When the stove's door is opened, embers and ash drop out. This part catches them, below the door and in full view.

Positions are from the firebox's front face, its lower edge and its centreline. The door opening is 444 wide. The door's lower edge is 71 up, and its face stands 34 out. A bracket bolted to the firebox carries your part: its upper edge is 8 up, and it runs 202 to each side and 66 out. Separate end pieces carry your front profile back to the stove on both sides and meet it in 45 degree mitres; the overall width is 496. An air control rod passes underneath, 14 below the lower edge.

People will lean on the front edge with 150 N. The metal gets warm, and hot embers lie on it. 2,000 a year.

This is one strip of DC01, 1.9 thick, laser cut and folded from the edges inward, then welded to the bracket and end pieces. Two small plates of the same sheet close the trough's ends.

From the stove outward it starts as a ledge 22 up, then slopes down into a trough whose flat runs from 29 to 74 out. Embers that fall inside or just in front of the door's face land in it or on the ledge. The trough's underside is 8 up, so it lies on the bracket.

In front the sheet climbs again to 23.5, which makes the trough 15.5 deep. It then bevels over and turns down to the lower edge, 114 out. This folded nose stiffens the edge people lean on.

The front corners are cut at 45 degrees for the end pieces. The trough itself is 408 wide, and its ends are cut off plain. That keeps it a plain folded strip, but with open ends it would let ash and live embers fall to the hearth: the door opening reaches 18 past the trough on each side, and the strip leaves a hole 16 wide there, between the trough and the end piece. So a sloping plate closes each hole. It is 22 wide, 41 long at its foot and 69 long at the top, to fit between the trough's two slopes, and is welded all round, to the end piece too.

CAD program (CadQuery, mm):

```python
"""Shelf."""

import cadquery as cq

SHEET = 1.9
SHELF_W, SHELF_D, TROUGH_W, TROUGH_UP, TROUGH_FLARE = 496, 114, 408, 8, 15
SHELF_NOSE = [(0, 0), (0, 13), (10.5, 23.5), (26, 23.5)]  # in from the front, and up from the lower edge
TROUGH = [(-74, TROUGH_UP), (-29, TROUGH_UP), (-15, 22), (0, 22)]
END_PLATE = [(31, 72), (15, 84)]  # from and to, out from the firebox: at its foot and at its top


def make_shelf_strip(points, plan):
    """The inside face is drawn through points and trimmed to a plan; the metal stands square on it, so mitres open outward."""
    trim = cq.Workplane("XY").polyline(plan).close().extrude(SHELF_D, both=True)
    inside = (
        cq.Workplane("YZ")
        .polyline(points + [(points[-1][0], points[0][1])])
        .close()
        .extrude(SHELF_W, both=True)
        .edges("|X and (not <Z) and (not >Y)")
        .fillet(2 * SHEET)
        .intersect(trim)
        .faces("(#X or %CYLINDER) and (not <Z) and (not >Y)")
    )
    return inside.newObject([face.thicken(SHEET) for face in inside.vals()]).combine()


def make_end_plate(foot, top):
    """Slopes up from the trough's right end to the end piece; its edges run a little into the strip, as the welds do."""
    run, climb = top[0] - foot[0], top[1] - foot[1]
    slant = (run**2 + climb**2) ** 0.5
    (a, b), (c, d) = END_PLATE
    return (
        cq.Workplane(cq.Plane((foot[0], 0, foot[1]), (0, -1, 0), (-climb, 0, run)))
        .polyline([(a, 0), (b, 0), (d, slant), (c, slant)])
        .close()
        .extrude(SHEET)
    )


x, y, mitre = SHELF_W / 2 - SHEET, SHEET - SHELF_D, (SHELF_W - TROUGH_W) / 2 - SHEET
end, (rise, _), (ledge, _) = TROUGH_W / 2, *TROUGH[1:3]
half = [(x, y - 1), (x, y), (end, y + mitre), (end, rise - 2), (end + TROUGH_FLARE, ledge - 2), (end + TROUGH_FLARE, 1)]

strip = make_shelf_strip([(y + d, z) for d, z in SHELF_NOSE] + TROUGH, half + [(-a, b) for a, b in half[::-1]])
plate = make_end_plate((end - 0.2, TROUGH_UP + 0.2), (x - SHELF_NOSE[-1][0], SHELF_NOSE[-1][1]))  # up to the end piece's inner edge

result = strip.union(plate).union(plate.mirror("YZ"))
```
